Design a rib that holds a drone wing's shape midway between two stronger ribs, each about 345 mm away. The skins' inside there has a chord of 402 mm, 14.2% thickness and 3% camber. From the leading edge and the chord line, the rib must pass a solid spar plate 15.9 mm thick, centred 115 mm back, from 12.1 mm below to 35.9 mm above. It must also pass a rear tube of Ø22.2 mm at 238 mm back and 1 mm up, and a Ø4 mm lead at 68 mm back and 11 mm up. It is bonded to spar, tube and skins. Later, liquid foam is poured into the closed wing and has to flow past the rib. Its share of the air load is about 200 N. Yearly need: 80.

Two hundred newtons is little. Passed to the spar through two edges 48 mm high and 3 mm thick, it makes 0.7 MPa. So 3 mm phenolic laminate is enough; it is light, bonds well and cuts flat to shape.

The outline lies 0.1 mm inside the skins for epoxy. The spar's slot is 0.8 mm wider than the plate, to take its thickness tolerance, and the rear tube's hole has 0.2 mm of play. Both are filled with glue.

Ahead of the spar, a 52 × 26 mm slot passes the lead with room to spare. Behind it are two windows, one between spar and tube and one aft of the tube. They save weight, and the rear one lets the foam run from one bay to the next and lock round the rib. The windows leave bands of at least 7 mm along the skins, and up to about 16 mm above the one between spar and tube, which keep the edge stiff for bonding.

The model, in CadQuery:

```python
"""Middle rib.

It lies flat: x runs aft, with the wing's leading edge at x = 1140, y runs up from the chord line, and z is the thickness.
"""

import math
import cadquery as cq


def cos(degrees):
    return math.cos(math.radians(degrees))


BOND = 0.1
PLATE_16 = 15.88
TAB_PLAY = 0.2
WING_S = 3095
WING_LE, WING_TE = (1120, 1172), (1588, 1468)
WING_THICK, WING_CAMBER, CAMBER_END = 0.142, 0.03, 0.75  # section
JOINT_S = 1850
SPAR_X = 1255
SPAR_T = PLATE_16
SPAR_BAND = 4.5
SPAR_PLAY = 0.8
REAR_X, REAR_Z, REAR_D = 1378, 1, 22.225
RIB_T = 3
LOOM_X, LOOM_Z, LOOM_W, LOOM_H = 1208, 11, 56, 32


def steps(a, b, count):
    return [a + (b - a) * k / count for k in range(count + 1)]


CHORDWISE = [(1 - cos(a)) / (1 - cos(140)) for a in steps(0, 140, 20)]


def foil_height(t, face, thick, camber):
    """Height over the chord of the upper (1) or lower (-1) face at the fraction t: NACA four-digit thickness on a forward camber."""
    u = min(t / CAMBER_END, 1)
    return 6.75 * camber * u * (1 - u) ** 2 + face * 5 * thick * (0.2969 * max(t, 0) ** 0.5 - 0.126 * t - 0.3516 * t ** 2 + 0.2843 * t ** 3 - 0.1036 * t ** 4)


class Foil:
    def __init__(self, le, te, thick, camber):
        self.le, self.te, self.thick, self.camber = le, te, thick, camber

    def height(self, x, face):
        return (self.te - self.le) * foil_height((x - self.le) / (self.te - self.le), face, self.thick, self.camber)

    def face(self, face, grow=0.0):
        """Points (x, z) of one face from nose to tail, grown outward; a shrunk face stops short of the trailing edge."""
        points = [(self.le - grow, 0)]
        for t in CHORDWISE[1:]:
            x = self.le + t * (self.te - self.le)
            slope = (self.height(x + 0.001, face) - self.height(x - 0.001, face)) / 0.002
            lean = face * grow / math.hypot(1, slope)
            points.append((x - slope * lean, self.height(x, face) + lean))
        return points if grow >= 0 else points[:1] + [p for p in points[1:] if face * p[1] > 1 or p[0] < (self.le + self.te) / 2]

    def blank(self):
        """A rib's outline, a bond line inside the skins."""
        upper, lower = self.face(1, -BOND), self.face(-1, -BOND)
        return (
            cq.Workplane("XY")
            .spline(upper, parameters=list(range(len(upper))))
            .lineTo(*lower[-1])
            .spline(lower[::-1], parameters=list(range(len(lower))))
            .close()
        )


def wing_foil(s):
    f = s / WING_S
    return Foil(WING_LE[0] + f * (WING_LE[1] - WING_LE[0]), WING_TE[0] + f * (WING_TE[1] - WING_TE[0]), WING_THICK, WING_CAMBER)


def spar_edges(s):
    """Bottom and top of the main spar."""
    ends = [[wing_foil(end).height(SPAR_X, face) - face * SPAR_BAND for face in (-1, 1)] for end in (0, JOINT_S)]
    return [a + (b - a) * max(s, 0) / JOINT_S for a, b in zip(*ends)]


def window_slot(outline, foil, start, end, band):
    """A lightening slot that keeps a band along both skins."""
    low, high = max(foil.height(x, -1) for x in (start + 6, end - 6)) + band, min(foil.height(x, 1) for x in (start + 6, end - 6)) - band
    return outline.moveTo((start + end) / 2, (low + high) / 2).slot2D(end - start, round(high - low))


REAR_WINDOW = (1400, 1444)

s, thickness = 1190, RIB_T  # station and thickness
foil = wing_foil(s + thickness)
low, high = spar_edges(s)

outline = (
    foil.blank()
    .moveTo(SPAR_X, (low + high) / 2)
    .rect(SPAR_T + SPAR_PLAY, high - low + TAB_PLAY)
    .moveTo(REAR_X, REAR_Z)
    .circle((REAR_D + TAB_PLAY) / 2)
    .moveTo(LOOM_X + 2, LOOM_Z)
    .slot2D(LOOM_W - 4, LOOM_H - 6)
)
outline = window_slot(outline, foil, 1276, 1356, 8)
outline = window_slot(outline, foil, *REAR_WINDOW, 7)

result = outline.extrude(thickness)
```
